A field wire and a coil's lead meet at this part, which sits on a nylon ledge under a 6-32 screw. Measured from the screw's axis, the ledge has a 4.6 mm hole, 1.8 mm deep. Behind it is a slot 7.2 mm wide, from 4.0 to 5.1 mm, which opens below the nylon at 5.5 mm depth. The ledge's front is 5.3 mm ahead, with a channel at least 4.6 mm wide whose floor is no more than 3.7 mm ahead. Under the hole, from 1.8 to 8.7 mm depth, a pocket at least 4.6 mm wide leaves room for the screw's end and opens forward into the channel, so that there the lead's wraps may reach back past the floor. The screw is tightened to 0.8 N·m, and a wire may be pulled with 50 N. The lead is copper up to 1 mm thick, carries up to 2.2 A and is soldered by hand, without heating the nylon. At eight a transformer, 400,000 are needed yearly.

One strip of 1 mm C260 brass does all three jobs: clamping, anchoring and taking the lead. It bends and solders well, and a progressive die forms it at this volume before tinning.

The pad is 6.6 x 7 mm. By itself it would hold only 1.3 threads, so a 4.5 mm collar is extruded 1 mm down into the hole, giving 2.5 threads.

A 7 mm wide leg drops through the slot, and its tail is clinched under the nylon. That holds the terminal against the wire's pull, while leg and collar together resist the torque, 174 N at the leg's 4.6 mm lever.

The 3.6 mm tag stands straight out for soldering, away from the nylon, and is then folded down the channel, where it ends 7.5 mm below the ledge. Its neck, 1.8 mm wide and 3.6 mm long, takes three wraps of the lead, kept on by the wider end. The neck carries 2.2 / 1.8 = 1.2 A/mm².

The part in FreeCAD (millimetres):

```python
"""Terminal."""

import math
import FreeCAD as App
import Part
from FreeCAD import Vector

BRASS, PAD, PAD_WIDTH, BEND_RADIUS = 1, 6.6, 7, 0.8
TAG_WIDTH, TAG_DROP = 3.6, 7.5
NECK = (1.8, 3.6)
NECK_DROP = 4.4
LEG_DROP, TAIL = 5.5, 1.6
ARM_X = PAD / 2 + BEND_RADIUS + BRASS
FOLD = math.pi / 2 * (BEND_RADIUS + BRASS / 2)  # the strip that a fold takes
TAG_ROOT = PAD / 2 + FOLD - BEND_RADIUS  # where the drops count from, on a tag that is still straight
THREAD = 3.5
COLLAR, COLLAR_ACROSS = 1, THREAD + BRASS  # under the terminal's pad
folded = True

arm, level, heel = ARM_X - BRASS / 2, BRASS / 2, -LEG_DROP - BRASS / 2
if folded:  # the leg passes through the block, and its tail is clinched under it
    leg = [(-arm, level), (-arm, heel), (-ARM_X - BEND_RADIUS - TAIL, heel)]
    tag = [(arm, level), (arm, -TAG_DROP)]
    neck = App.Placement(Vector(arm, 0, -NECK_DROP), App.Rotation(Vector(0, 1, 0), 90))
else:  # the tag stands straight out, clear of the nylon, until its lead is wrapped and soldered
    leg = [(-arm, level), (-arm, BEND_RADIUS - LEG_DROP - FOLD - TAIL)]
    tag = [(TAG_ROOT + TAG_DROP, level)]
    neck = App.Placement(Vector(TAG_ROOT + NECK_DROP, 0, level), App.Rotation())


def strip(corners, width):
    """Strip of brass from the pad's middle, bent squarely at each corner (x, z) of its centreline."""
    radius = BEND_RADIUS + BRASS / 2
    points = [Vector(x, 0, z) for x, z in corners]
    at = Vector(0, 0, level)
    section = Part.Face(Part.makePolygon([
        Vector(0, -width / 2, 0),
        Vector(0, width / 2, 0),
        Vector(0, width / 2, BRASS),
        Vector(0, -width / 2, BRASS),
        Vector(0, -width / 2, 0),
    ]))
    pieces = []
    for corner, following in zip(points, points[1:]):
        before = (corner - at).normalize()
        after = (following - corner).normalize()
        start = corner - before * radius
        pieces.append(section.extrude(start - at))
        section = section.translated(start - at)
        centre, axis = start + after * radius, before.cross(after)
        pieces.append(section.revolve(centre, axis, 90))
        section = section.rotated(centre, axis, 90)
        at = corner + after * radius
    pieces.append(section.extrude(points[-1] - at))
    return pieces


# Pad on which the wire is clamped
x, y = PAD / 2, PAD_WIDTH / 2
chamfer = (PAD_WIDTH - TAG_WIDTH) / 2
pad = Part.Face(Part.makePolygon([
    Vector(-x, -y, 0),
    Vector(x - chamfer, -y, 0),
    Vector(x, -y + chamfer, 0),
    Vector(x, y - chamfer, 0),
    Vector(x - chamfer, y, 0),
    Vector(-x, y, 0),
    Vector(-x, -y, 0),
]))
terminal = pad.extrude(Vector(0, 0, BRASS))
terminal = terminal.multiFuse(strip(leg, PAD_WIDTH) + strip(tag, TAG_WIDTH)).removeSplitter()

# Neck for the lead's wraps, which the tag's wider end keeps on
for side in (-NECK[0] / 2 - TAG_WIDTH, NECK[0] / 2):
    notch = Part.makeBox(NECK[1], TAG_WIDTH, BRASS, Vector(-NECK[1] / 2, side, -BRASS / 2))
    terminal = terminal.cut(notch.transformed(neck.toMatrix()))

# Extruded collar, tapped 6-32 UNC for two and a half threads
terminal = terminal.fuse(Part.makeCylinder(COLLAR_ACROSS / 2, COLLAR, Vector(0, 0, -COLLAR)))
terminal = terminal.cut(Part.makeCylinder(THREAD / 2, COLLAR + BRASS, Vector(0, 0, -COLLAR)))

result = terminal.removeSplitter()
Part.show(result)
```
